We need the outer half of the left boot, foot and shin in one, for a toy robot that rolls on hidden wheels. Datum: seam with the inner half at z = 0, z outward; y up from the floor; x back from the knee axis.

Inside sits a gearbox, x = -26 to 39, y = 5 to 68, with its side at z = 13.2. Two 5 mm hubs at (-15.5, 12.5) and (28.5, 12.5) reach z = 16 and carry the robot's weight. A stub at (6.5, 17.8) reaches 15.3. On the hubs' axes turn tyres, 25 mm across, 9.6 mm wide about z = 0.

The thigh pivots at (0, 85), ±10°, on a 7.2 mm tube of the inner half that reaches z = 10.2, its tongue 9.3 mm to this side. Its tab, front edge at x = 0, y = 73 to 77, must be stopped at 10° forward against 14 N. A link 6 mm wide hangs on a 3 x 18 mm pin at (11.5, 80), centred on the seam.

Stay 1.5 mm off the floor, within 100 mm length and z = 30. 200,000 yearly; 850 mm drops.

The gearbox carries the wheels, so the boot only has to hold the gearbox, the knee and the link's pin in line. One ABS moulding for foot and shin does that without a joint at the ankle.

Two sockets of 5.2 mm take the hubs, on bosses that stop 0.15 mm short of the gearbox's side. The sole is open round the tyres, 1.2 mm clear at their side, and lies 2 mm off the floor. Foot length is 85.5 mm.

At the top a pocket reaches z = 9.6, 0.3 mm clear of the thigh's tongue. A rib ends 1.9 mm ahead of the knee axis and 11 mm below it, where the tab arrives at 10°. The link's pin ends in a blind hole with 0.2 mm of play, so it needs no clip.

Four screw bosses, a dowel and a lip locate the other half. Everything draws toward the seam, and walls are 1.4 to 2 mm, thicker under the raised bands. Two spots are thinner: 1.2 mm behind the link's pin, and 0.8 mm in a strip 1 to 2 mm wide beside the knee disc, where the pocket runs under the knee block. The ankle disc is ornament.

The model, in CadQuery:

```python
"""Left boot outer."""

import math
import cadquery as cq

WALL = 1.6
SEAM = 0.1  # each rim stands this far off the middle: screwed halves seat on their bosses and show a shadow line
LIP_IN, LIP_L = 0.9, 0.8  # behind that line the lip of one half laps a rebate in the other
UNDER, OVER = -1, 45  # forms and cuts begin under the seam and end over the crown
DRAFT, PIN_DRAFT, SHUT_OFF, CROWN = 1.2, 0.55, 3.2, 0.05
CORNER_R, ROOT_R = WALL / 2, WALL / 4  # inside corners: between two walls, and at the root of a rib or boss
PLAY = 0.3
PILOT_D, PILOT_L = 1.6, 5.8
BOSS_D = 4
DOWEL_D, DOWEL_L, DOWEL_POST = 1.8, 2.5, 3.9
KNEE_Z = 85
LINK_Y, LINK_DROP = 11.5, 5  # the link's eyes lie behind and below hip and knee
SHIN = [(24, 0, -8, 34.5, 16.4, 5.4, 3.2), (33.3, 0.6, -8.3, 34.5, 16.8, 5.4, 3.2), (35.8, 0.8, -8.4, 37.5, 18.4, 6, 4.4), (46, 6, -11, 36, 19.2, 7, 5),
        (57, 6, -12, 30.5, 17, 7, 3.8), (68, 5, -17.5, 22.3, 15.4, 6.5, 2.8), (76, 0.8, -21.3, 15, 15.2, 6, 2.5), (81.3, 0, -17, 10.5, 13.2, 5, 2)]
FOOT = [(2, 0, -36, 45, 20.2), (7.5, 0.6, -39.5, 46, 22.4), (17, 0.7, -38, 45.2, 22.1), (23, 0.8, -33.5, 44.3, 21.2), (27.5, 2.5, -25.5, 43.4, 20.2), (30.3, 0.8, -17, 42.5, 19),
        (32.6, 0, -10, 39.5, 16.1)]
TOE_CAP = [(-45, -2), (52, -2), (52, 11), (42, 11), (38.5, 15), (34, 15), (29, 11), (3, 11), (-6, 20), (-20, 21.2), (-29, 18.8), (-25.6, 31), (-45, 31)]
HEEL_CAP, HEEL_CAP_W = [(41, 4), (50, 4), (50, 13.6), (41, 13.6)], 10.5
FOOT_UPPER = [(51, 36), (51, 23.4), (38, 23.4), (32, 17.5), (6, 17.5), (-4, 25.5), (-14.5, 26.2), (-22.8, 23.2), (-16.2, 36)]
BAND_STEP, UPPER_STEP = 1, 0.35
INSTEP, INSTEP_W = [(-17.6, 26), (0, 26), (0, 40.6), (-9.6, 40.6), (-14.6, 36.8)], 9
KNEE_BLOCK, KNEE_BLOCK_W = [(6, 69), (16.5, 71.5), (19.7, 79), (19.7, 86.8), (6, 86.8)], 10.4
ANKLE_AT, ANKLE_R, ANKLE_W = (21, 32), 13, 23.6
KNEE_R, KNEE_W, KNEE_GAP = 8.3, 17.5, 9.6
KNEE_POCKET = [(-14, 97), (-14, 78.5), (-6, 73.5), (9.3, 73.5), (9.3, 97)]
BOOT_SCREWS = [(-32.6, 12, 1.1), (38, 26.5, 1.1), (-3.6, 46.5, -7), (0, KNEE_Z, -9.2)]  # place, and level of the seat as the inner half counts it, away from this one: here z is minus that. The inner half's tube round the last screw is the knee's pivot
BOOT_DOWELS = [(30.4, 49)]
LINK_W = 6
LINK_PIN, LINK_PIN_L = 3, 18  # steel, from wall to wall of the boot
KNEE_RIB = [(-10, 73.2), (-2.15, 73.2), (-1.85, 74.8), (-10, 74.8)]
TYRE_D = 25
TYRE_W = 10
AXLE_Y = (-15.5, 28.5)
AXLE_Z = TYRE_D / 2
CASE_W = 13.2
CASE_HUB = 5


def tan(degrees):
    return math.tan(math.radians(degrees))


def oblong(x0, x1, y0, y1):
    return [(x0, y0), (x1, y0), (x1, y1), (x0, y1)]


def eased(lines, easing):
    """These polylines with each corner eased over that distance, as the poles of chains of parabolas: start, pole, knot, pole, ... end."""
    steps = [sum((line[i + 1] - line[i]).Length for line in lines) / len(lines) for i in range(len(lines[0]) - 1)]
    places = [(0, 0)]
    for i, step in enumerate(steps):
        first, last = (min(e / step, 0.5) if 0 < k < len(steps) else 0 for k, e in ((i, easing[i]), (i + 1, easing[i + 1])))
        straight = (1 - first - last) * step > 0.6 or not (first and last)
        if straight:
            places += [(i, first)] * bool(first) + [(i, (first + 1 - last) / 2), (i, 1 - last)]
        else:
            places += [(i, first / (first + last))]
        places += [(i, 1)] * bool(last)
    return [[line[i] + (line[i + 1] - line[i]) * t for i, t in places] for line in lines]


def inset_net(net, inset):
    """The net of a form, moved inward, and carried on under the seam."""
    normals = {(i, j): (net[i + 1][j + 1] - net[i][j]).cross(net[i + 1][j] - net[i][j + 1]).normalized() for i in range(len(net) - 1) for j in range(len(net[0]) - 1)}
    rows = []
    for i, row in enumerate(net):
        moved = []
        for j, point in enumerate(row):
            near = [normals[k] for k in ((i, j), (i - 1, j), (i, j - 1), (i - 1, j - 1)) if k in normals]
            way = sum(near, cq.Vector()).normalized()
            moved.append(point - way * (inset * len(near) / sum(way.dot(n) for n in near)))
        for end, beside in ((0, 1), (-1, -2)):
            run = row[end] - row[beside]
            moved[end] = moved[beside] + run * ((UNDER - moved[beside].z) / run.z)
        rows.append(moved)
    return rows


def sculpted(rows, corners, inset=0.0, ends=None):
    """The poles of half a sculpted body that goes up y through rows (height, easing, [(x, z), ...] from seam to seam); corners eases the corners of each row.
    inset gives the room inside it; ends: how far its two drafted end faces move in, if not by the inset."""
    net, easing = inset_net([[cq.Vector(x, y, z) for x, z in points] for y, _, points in rows], inset), [row[1] for row in rows]
    for way, level, step in zip((1, -1), (rows[0][0], rows[-1][0]), ends or (inset, inset)):
        def height(p):
            return way * (p.y - level) - step - p.z * tan(DRAFT)
        kept = next(i for i in range(1, len(net)) if min(map(height, net[i])) > 0.5)
        edge = []
        for line in zip(*net):
            a, b = next((a, b) for a, b in zip(line, line[1:]) if height(b) > 0)
            edge.append(a + (b - a) * (height(a) / (height(a) - height(b))))
        net, easing = [edge, *net[kept:]][::-1], [0, *easing[kept:]][::-1]
    return eased(list(zip(*eased(net, [0, *corners, 0]))), easing)


def parabolas(poles):
    return [cq.Edge.makeBezier(list(poles[k:k + 3])) for k in range(0, len(poles) - 1, 2)]


def patch(poles):
    """The face of 3 x 3 poles: ruled where it is straight one way, else filled in between its four edges."""
    across = list(zip(*poles))
    for grid in (poles, across):
        if all((a + c - b * 2).Length < 1e-6 for a, b, c in zip(*grid)):
            return cq.Face.makeRuledSurface(*parabolas(grid[0]), *parabolas(grid[2]))
    rim = cq.Wire.assembleEdges([edge for line in (poles[0], across[2], poles[2], across[0]) for edge in parabolas(line)])
    weights = [((1 - t) ** 2, 2 * t * (1 - t), t * t) for t in (0.1, 0.35, 0.65, 0.9)]
    points = [sum((poles[i][j] * (u[i] * v[j]) for i in range(3) for j in range(3)), cq.Vector()) for u in weights for v in weights]
    return cq.Face.makeNSidedSurface([rim], points)


def seam_face(lines):
    """The flat face that closes a form under the seam."""
    chords = [cq.Edge.makeLine(lines[0][k], lines[-1][k]) for k in (0, -1)]
    return cq.Face.makeFromWires(cq.Wire.assembleEdges(parabolas(lines[0]) + parabolas(lines[-1]) + chords))


def form(lines):
    """The solid of a sculpted half."""
    faces = [patch([line[j:j + 3] for line in lines[i:i + 3]]) for i in range(0, len(lines) - 1, 2) for j in range(0, len(lines[0]) - 1, 2)]
    faces.append(seam_face(lines))
    for k in (0, -1):
        arch = parabolas([line[k] for line in lines])
        faces.append(cq.Face.makeFromWires(cq.Wire.assembleEdges([*arch, cq.Edge.makeLine(lines[0][k], lines[-1][k])])))
    return cq.Solid.makeSolid(cq.Shell.makeShell(faces)).fix()


def limb(rows, inset=0.0, ends=None, easing=1.2):
    """A form with a flat side and bevelled corners, from rows (height, easing, front, back, half width, bevel along, bevel across)."""
    return sculpted([(y, e, [(a, 0), (a + (w - c) * CROWN, w - c), (a + b, w), (z - b, w), (z - (w - c) * CROWN, w - c), (z, 0)]) for y, e, a, z, w, b, c in rows], [easing] * 4, inset, ends)


def ring(points, z, grow=0.0, radius=0.0):
    """An outline at level z, grown all round, with round corners."""
    corners = [cq.Vector(*p) for p in points]
    hand = math.copysign(1, sum(a.cross(b).z for a, b in zip(corners, corners[1:] + corners[:1])))
    ways = [(b - a).normalized() for a, b in zip(corners, corners[1:] + corners[:1])]
    outs = [cq.Vector(w.y, -w.x, 0) * hand for w in ways]
    corners = [c + (outs[i - 1] + outs[i]) * (grow / (1 + outs[i - 1].dot(outs[i]))) for i, c in enumerate(corners)]
    corners = [cq.Vector(c.x, c.y, z) for c in corners]
    if not radius:
        return cq.Wire.makePolygon(corners, close=True)
    arcs = []
    for before, corner, after in zip(corners[-1:] + corners, corners, corners[1:] + corners[:1]):
        a, b = (before - corner).normalized(), (after - corner).normalized()
        half = a.getAngle(b) / 2
        reach = min(radius / math.tan(half), 0.45 * (before - corner).Length, 0.45 * (after - corner).Length)
        arcs.append(cq.Edge.makeThreePointArc(corner + a * reach, corner + (a + b).normalized() * (reach * (1 - math.sin(half)) / math.cos(half)), corner + b * reach))
    return cq.Wire.assembleEdges([edge for arc, onward in zip(arcs, arcs[1:] + arcs[:1]) for edge in (arc, cq.Edge.makeLine(arc.endPoint(), onward.startPoint()))])


def pad(points, z0, z1, grow=0.0, radius=0.0, bevel=0.0, draft=DRAFT, true_at=None):
    """An outline raised from z0 to z1, narrowing by the draft; it has its drawn size at true_at (z0 if not given). bevel breaks the far edge."""
    def level(z, less=0.0):
        run = (z - (z0 if true_at is None else true_at)) * math.copysign(1, z1 - z0)
        return ring(points, z, grow - less - run * tan(draft), radius)
    return cq.Solid.makeLoft([level(z0), level(z1 - math.copysign(bevel, z1 - z0)), level(z1, bevel)] if bevel else [level(z0), level(z1)], True)


def turned(profile, at):
    """A profile of (radius, height) revolved about an upright axis."""
    plane = cq.Plane(origin=(at[0], at[1], 0), xDir=(0.8, 0.6, 0), normal=(0.6, -0.8, 0))
    return cq.Workplane(plane).polyline(profile).close().revolve(360, (0, 0, 0), (0, 1, 0)).solids().val()


def post(at, d, z0, z1, draft=PIN_DRAFT):
    """A round boss or well, d across at z0, that widens toward z1."""
    return turned([(0, z0), (d / 2, z0), (d / 2 + abs(z1 - z0) * tan(draft), z1), (0, z1)], at)


def peg(at, d, z0, z1, draft=PIN_DRAFT, lead=0.0):
    """A round peg or hole, d across at z0, that narrows toward z1, with a lead-in at its tip."""
    r = d / 2 - abs(z1 - z0) * tan(draft)
    return turned([(0, z0), (d / 2, z0), *([(r, z1 - math.copysign(lead, z1 - z0))] if lead else []), (r - lead, z1), (0, z1)], at)


def lip(forms, within):
    """The lip along a seam. forms(inset): the bodies that make that wall; within: an outline that limits it"""
    outlines = []
    for inset in (LIP_IN, WALL + 0.3):
        first, *others = [cq.Workplane(obj=body).faces("<Z").val() for body in forms(inset)]
        outlines.append(first.fuse(*others).clean())
    outer, inner = outlines
    band = outer.cut(inner).clean().intersect(cq.Face.makeFromWires(ring(within, UNDER))).clean()
    low, high = -LIP_L, 0.5
    return [cq.Solid.extrudeLinear(face.moved(cq.Location(cq.Vector(0, 0, low - UNDER))), cq.Vector(0, 0, high - low)) for face in band.Faces()]


def joined(body, *solids):
    for solid in solids:
        body = body.union(solid)
    return body


def cut(body, *solids):
    for solid in solids:
        body = body.cut(solid)
    return body


def coved(pocket, end=">Z", radius=CORNER_R):
    """A pocket or room, rounded where its sides meet the face that ends it that way."""
    return cq.Workplane(obj=pocket).faces(end).edges().filter(lambda edge: abs(edge.Center().z - UNDER) > 0.01).fillet(radius)


def rooted(room, *bosses, radius=ROOT_R):
    """Bosses or ribs in a room, each rounded where it stands on the wall."""
    drawn = cq.Compound.makeCompound([edge for shape in (room.val(), *bosses) for edge in shape.Edges()])

    def is_root(edge):
        middle = cq.Vertex.makeVertex(*edge.positionAt(0.5).toTuple())
        return min(boss.distance(middle) for boss in bosses) < 1e-3 and drawn.distance(middle) > 1e-4

    return cut(room, *bosses).edges().filter(is_root).fillet(radius)


def screw_boss(screw):
    """The boss that takes a screw's thread."""
    return post(screw, BOSS_D, -screw[2], OVER)


def pilot(screw):
    """The hole that a screw cuts its thread in."""
    mouth = -screw[2]
    return peg(screw, PILOT_D, mouth - 0.4, mouth + PILOT_L)


def dowel(at):
    return peg(at, DOWEL_D, 1, -DOWEL_L, lead=0.3)


KNEE = (0, KNEE_Z)
LINK_FOOT = (LINK_Y, KNEE_Z - LINK_DROP)


def foot(inset, ends):
    rows = [(y, e, [(a, 0), (a + 1.1, 0.45 * w), (a + 5.6, 0.88 * w), (a + 17, w), (z - 13, w), (z - 3.6, 0.83 * w), (z - 0.7, 0.45 * w), (z, 0)]) for y, e, a, z, w in FOOT]
    return sculpted(rows, [6, 2, 6, 6, 3, 5], inset, ends)


def disc(at, r, z, dish):
    """A round cheek with a broken edge and a shallow ring in its face."""
    return turned([(0, UNDER), (r + 0.45, UNDER), (r, z - 2), (r - 1.4, z), (dish + 0.5, z), (dish, z - 0.6), (dish - 1.2, z - 0.6), (dish - 1.7, z), (0, z)], at)


def boot_body():
    upper = cq.Workplane(obj=form(foot(UPPER_STEP, (0.4, UPPER_STEP)))).intersect(pad(FOOT_UPPER, UNDER, 26, radius=2, true_at=12))
    caps = cq.Workplane(obj=pad(TOE_CAP, UNDER, 26, radius=2)).union(pad(HEEL_CAP, UNDER, HEEL_CAP_W, bevel=2.6))
    caps = cq.Workplane(obj=form(foot(0, (0, 0)))).intersect(caps)
    body = joined(
        cq.Workplane(obj=form(foot(BAND_STEP, (0.7, BAND_STEP)))),
        upper,
        caps,
        form(limb(SHIN)),
        pad(INSTEP, UNDER, INSTEP_W, radius=3, bevel=1.2, draft=3),
        pad(KNEE_BLOCK, UNDER, KNEE_BLOCK_W, radius=1.5, bevel=1.2, draft=2),
        disc(ANKLE_AT, ANKLE_R - 0.5, ANKLE_W, 8),
        disc(KNEE, KNEE_R - 0.3, KNEE_W, 5.4),
    )
    return body.cut(cq.Workplane(origin=(0, 0, SEAM - 50)).box(400, 400, 50, centered=(True, True, False)))


def boot_hollow():
    room = joined(
        coved(form(foot(BAND_STEP + 1.4, (1.5, BAND_STEP + 1.4))), "<Y"),
        coved(form(limb(SHIN, WALL)), ">Y"),
        coved(pad(INSTEP, UNDER, INSTEP_W - WALL, -WALL, 1.5, draft=3)),
        coved(pad(KNEE_BLOCK[:3] + [(19.7, 92), (6, 92)], UNDER, KNEE_BLOCK_W - 1.8, -WALL, draft=SHUT_OFF)),
        coved(peg(ANKLE_AT, 2 * (ANKLE_R - 1.8), UNDER, ANKLE_W - 2, DRAFT)),
        coved(peg(KNEE, 2 * (KNEE_R - 1.4), UNDER, KNEE_W - 2, DRAFT)),
        pad(KNEE_POCKET, UNDER, KNEE_GAP, radius=1, draft=SHUT_OFF, true_at=6),
        *(pad(oblong(y - 10.5, y + 10.5, 0, 6), UNDER, TYRE_W / 2 + 1, draft=SHUT_OFF, true_at=4) for y in AXLE_Y),
    )
    # Sockets for the gearbox's hubs, and for the pin of the link's lower eye
    room = room.cut(post(LINK_FOOT, LINK_PIN + 3, LINK_W / 2 + PLAY, OVER))
    room = rooted(room, *(post((y, AXLE_Z), CASE_HUB + 2.8, CASE_W + 0.15, OVER) for y in AXLE_Y), pad(KNEE_RIB, 3.5, OVER, radius=ROOT_R, draft=-PIN_DRAFT))
    return joined(room, *(coved(peg((y, AXLE_Z), CASE_HUB + 0.2, CASE_W, 19)) for y in AXLE_Y), post(LINK_FOOT, LINK_PIN, LINK_PIN_L / 2 + 0.2, 2))


def boot_lip():
    def forms(inset):
        sides = [foot(BAND_STEP + inset - 0.2, (inset - 0.1, BAND_STEP + inset - 0.2)), limb(SHIN, inset)]
        return [*(cq.Solid.extrudeLinear(seam_face(side), cq.Vector(0, 0, 1)) for side in sides), pad(INSTEP, UNDER, 2, -inset, 3.2 - inset)]
    return lip(forms, oblong(-50, 50, 0, 68))


def boot_skin():
    """The body, with what stands beyond the seam."""
    beyond = [post(s, BOSS_D, -s[2], 1) for s in BOOT_SCREWS if -s[2] < SEAM] + [dowel(at) for at in BOOT_DOWELS]
    return joined(boot_body(), *boot_lip(), *beyond)


def boot_room():
    """The hollow, less the bosses and posts inside it, with their holes."""
    # Bosses that stand clear of the side walls are rounded at their roots
    room = rooted(boot_hollow(), *(screw_boss(s) for s in BOOT_SCREWS[2:]))
    room = joined(room, *(pilot(s) for s in BOOT_SCREWS[2:]))
    room = cut(room, *(screw_boss(s) for s in BOOT_SCREWS[:2]), *(post(at, DOWEL_POST, SEAM, OVER) for at in BOOT_DOWELS), *(dowel(at) for at in BOOT_DOWELS))
    return joined(room, *(pilot(s) for s in BOOT_SCREWS[:2]))


skin = boot_skin()
room = boot_room()

result = skin.cut(room)
```
